Keep a metal piston from rubbing on its barrel: that is this ring's only task. It lies in a groove round the piston, 29 mm in diameter and 7.0 mm wide, midway along the piston. The groove opens when the piston is taken apart. The piston's metal is 31.3 mm across and the honed, anodised aluminium bore is 32 mm. A 28.5 mm magnet ring lies under the middle of the groove.

The worst side load is 33 N, at up to 1 m/s over a 25 mm stroke. Lip seals on both sides hold the pressure, so the ring need not seal. It runs in grease, without oil in the air, from -20 to 80 °C. We fit 50,000 a year, and it should cost very little.

The load is light: 33 N over 31.75 x 6.8 mm is 0.15 MPa. Acetal carries that easily, slides well on anodised aluminium and can be moulded cheaply.

The outside diameter is 31.75 mm. If the ring lies against one side of the bore, the piston moves over by 0.125 mm, and its metal still has about 0.2 mm to spare. The inside is 29 mm to sit on the groove, which also clears the magnet. A width of 6.8 mm leaves 0.2 mm of end play.

I split the ring with a 1.5 mm gap. From 20 to 80 °C, acetal about 95 mm long round the ring grows by some 0.6 mm, and the gap takes that up instead of the bore.

The mould parts at one end face and the gate is there too, so the running face has neither flash nor gate mark.

The part in FreeCAD (millimetres):

```python
"""Guide band. A split ring that carries the piston's side load."""

import FreeCAD as App
import Part
from FreeCAD import Vector

BAND_D, BAND_SEAT_D, BAND_W, BAND_GAP = 31.75, 29, 6.8, 1.5

base = Vector(0, 0, -BAND_W / 2)
ring = Part.makeCylinder(BAND_D / 2, BAND_W, base).cut(
    Part.makeCylinder(BAND_SEAT_D / 2, BAND_W, base)
)
gap = Part.makeBox(BAND_GAP, BAND_D, BAND_W, Vector(-BAND_GAP / 2, 0, -BAND_W / 2))
band = ring.cut(gap).removeSplitter()

result = band
Part.show(result)
```
